Each motor pod of our quadcopter shows a green light downward, so that the pilot can see it from the ground. The lamp sits on a circuit board inside the pod. Please design the window.

It closes an arc-shaped slot in the pod's floor. The slot is 7.2 mm wide, on a 36.5 mm radius about the rotor axis, with 44° between the centres of its round ends. The floor is 2.2 mm thick and flat out to 41.6 mm radius, where the edge begins to round off. Nothing may rise above the floor's inner face. Below there is free air.

Expect stones, wet grass, fertiliser and full sun. Yearly need: 4,000.

Stones and wet grass call for a tough clear plastic, so the lens is polycarbonate, moulded in green, which gives the colour without a filter. It must be a UV-stabilised grade, since full sun yellows plain polycarbonate and makes it brittle. Fertiliser salts hardly harm it, but damp urea can give off ammonia, which attacks it, so the lens must be rinsed with water after work.

A 7 mm wide spigot follows the slot and centres the lens. It is 1.8 mm high, so it ends 0.4 mm short of the floor's inner face. The outer body is 11 mm wide and gives a 2 mm land round the spigot for the adhesive, which also seals the slot. Its outer edge just passes the start of the pod's rounding.

The body stands 4 mm proud, so light also leaves by its sides and can be seen at a slant. A hollow from above leaves 2 mm under the lamp and keeps the section from becoming one thick lump. The sides lean 5° and the lower edges have 2 mm radii. Both halves of the mould pull straight.

CAD program (OpenSCAD, mm):

```openscad
// Lamp lens.

$fn = 96;
eps = 0.01;

POD_FLOOR = 2.2;
LENS_R = 36.5;
LENS_ARC = 44;
LENS_W = 11;
LENS_H = 4;
LENS_SPIGOT = 7;

LENS_DRAFT = 5;
LENS_FILLET = 2;
POCKET_DRAFT = 3;

spigot_top = POD_FLOOR - 0.4;
pocket_floor = 2 - LENS_H;

// Sweeps a half section (x from the slot's centre line, y up) along the arc, with round ends.
module slot_arc() {
    rotate([0, 0, -LENS_ARC / 2])
        rotate_extrude(angle = LENS_ARC, $fn = 360)
            translate([LENS_R, 0]) {
                children();
                mirror([1, 0]) children();
            }
    for (a = [-LENS_ARC / 2, LENS_ARC / 2])
        rotate([0, 0, a])
            translate([LENS_R, 0, 0])
                rotate_extrude() children();
}

// Half section of the lens: drafted wall, rounded lower edge and spigot.
module lens_section() {
    fillet_z = -LENS_H + LENS_FILLET;
    fillet_x = LENS_W / 2 + fillet_z * tan(LENS_DRAFT) - LENS_FILLET / cos(LENS_DRAFT);
    steps = 24;

    polygon(concat(
        [[0, 0], [0, -LENS_H]],
        [for (i = [0 : steps])
            let (a = -90 + i * (90 - LENS_DRAFT) / steps)
            [fillet_x + LENS_FILLET * cos(a), fillet_z + LENS_FILLET * sin(a)]],
        [[LENS_W / 2, 0]]
    ));
    translate([0, -1])
        square([LENS_SPIGOT / 2, spigot_top + 1]);
}

// Half section of the pocket, narrowing toward its floor.
module pocket_section() {
    half = (LENS_SPIGOT - 2.4) / 2;
    polygon([
        [0, pocket_floor],
        [half - (spigot_top - pocket_floor) * tan(POCKET_DRAFT), pocket_floor],
        [half, spigot_top],
        [half, spigot_top + eps],
        [0, spigot_top + eps]
    ]);
}

difference() {
    slot_arc() lens_section();
    slot_arc() pocket_section();
}
```
